A welding torch hangs on a horizontal aluminium rod, 21.96 mm across. The rod must be held on the moving plate of a height slide and set by hand, both along and about its axis, without tools.

Measured from the plate's front face, its middle (x) and its foot (z):

- Plate: 36 mm wide, 66 mm high.
- A boss on it, 28 mm wide and 2 mm proud, runs from z 32 to 66, with M4 threads at x ±10, z 47 and 60.
- Rod axis: along x, 19 mm forward, z 26.
- Load: 49 N down, 363 mm along the rod and 277 mm ahead of it. That is 18 N m in the plate's plane and 14 N m about the rod.
- The front is free for a hand.
- Spatter and dust.

150 are needed a year.

What decides this piece is grip: 14 N m about the rod is 14 / 0.011 = 1.3 kN of friction at its surface. A set screw would mark the rod, so I use a slit bore, milled and bored in one 6061 block.

The 22 mm bore is 36 mm long. A 1.5 mm slit runs from it down to the foot, and an M6 hand lever crosses the slit 18 mm below the rod's axis. The far half is threaded and the near half has clearance.

A groove 28.1 mm wide fits over the boss, so its flanks take the 18 N m. The screws pull the holder on, and friction under them carries the 49 N. Beside the groove the back is relieved by 0.3 mm. The holder thus bears on the boss alone, under its screws, and can't rock.

The two upper screws go through a thin flange. The lower two pass above the bore from the front, their heads sunk 7.5 mm.

The model, in CadQuery:

```python
"""Rod holder.

The plate's front face lies on y = -47, its foot on z = 51 and its middle on x = 0; forward is -Y.
"""

import cadquery as cq

CLEAR = {2.5: 2.9, 3: 3.4, 4: 4.5, 5: 5.5, 6: 6.6, 8: 9}  # ISO 273 medium
COUNTERBORE = {3: 6.5, 4: 8, 5: 10, 6: 11, 8: 14}
LEAD_IN = 0.5
SLIT = 1.5
ROD_D = 22
KEY_DEPTH = 2
ROD_AXIS = (-66, 77)
HOLDER_W, HOLDER_Z, HOLDER_PLATE, HOLDER_FRONT, HOLDER_LEVER_Z = 36, (51, 117), 6, -84, 59
HOLDER_SCREWS_X, HOLDER_SCREWS_Z, HOLDER_SCREW_SEAT = (-10, 10), (98, 111), 7.5
CARRIER_PLATE_Y, HOLDER_KEY_W = (-47, -41), 28  # the plate's front and back faces; the width of its boss, the key
HOLDER_RELIEF = 0.3  # beside the key, so that the holder bears only on the key's face, under its screws

HOLDER_BACK = CARRIER_PLATE_Y[0]
HOLDER_KEY = HOLDER_BACK - KEY_DEPTH

back, plate, (foot, top), (low, high) = HOLDER_BACK - HOLDER_RELIEF, HOLDER_BACK - HOLDER_PLATE, HOLDER_Z, HOLDER_SCREWS_Z

holder = (
    cq.Workplane("YZ")
    .polyline([(back, foot), (back, top), (plate, top), (plate, 105), (HOLDER_FRONT, 105), (HOLDER_FRONT, foot)])
    .close()
    .extrude(HOLDER_W / 2, both=True)
)
for y, z, radius in ((plate, top, 2), (HOLDER_FRONT, 105, 2), (HOLDER_FRONT, foot, 1)):
    holder = holder.edges(cq.selectors.NearestToPointSelector((0, y, z))).fillet(radius)

# Fitting hole with a lead-in at both ends
holder = (
    holder.copyWorkplane(cq.Workplane("YZ", origin=(HOLDER_W / 2, 0, 0)))
    .pushPoints([ROD_AXIS])
    .hole(ROD_D)
    .edges(cq.selectors.RadiusNthSelector(-1))
    .chamfer(LEAD_IN)
)

key = (
    cq.Workplane("XY", origin=(0, HOLDER_KEY, foot))
    .box(HOLDER_KEY_W + 0.1, KEY_DEPTH, top - foot, centered=(True, False, False))
)
holder = holder.cut(key)

front = cq.Workplane("XZ", origin=(0, HOLDER_FRONT, 0))
holder = (
    holder.copyWorkplane(cq.Workplane("XZ", origin=(0, plate, 0)))
    .pushPoints([(x, high) for x in HOLDER_SCREWS_X])
    .hole(CLEAR[4])
    # For ISO 4762 screws whose heads bear so far under the face
    .copyWorkplane(front)
    .pushPoints([(x, low) for x in HOLDER_SCREWS_X])
    .cboreHole(CLEAR[4], COUNTERBORE[4], HOLDER_SCREW_SEAT)
    .copyWorkplane(front)
    .pushPoints([(0, HOLDER_LEVER_Z)])
    .cboreHole(6, CLEAR[6], ROD_AXIS[0] - HOLDER_FRONT)
)

slit = (
    cq.Workplane("XY", origin=(0, ROD_AXIS[0], foot))
    .box(HOLDER_W, SLIT, ROD_AXIS[1] - foot, centered=(True, True, False))
)
result = holder.cut(slit)
```
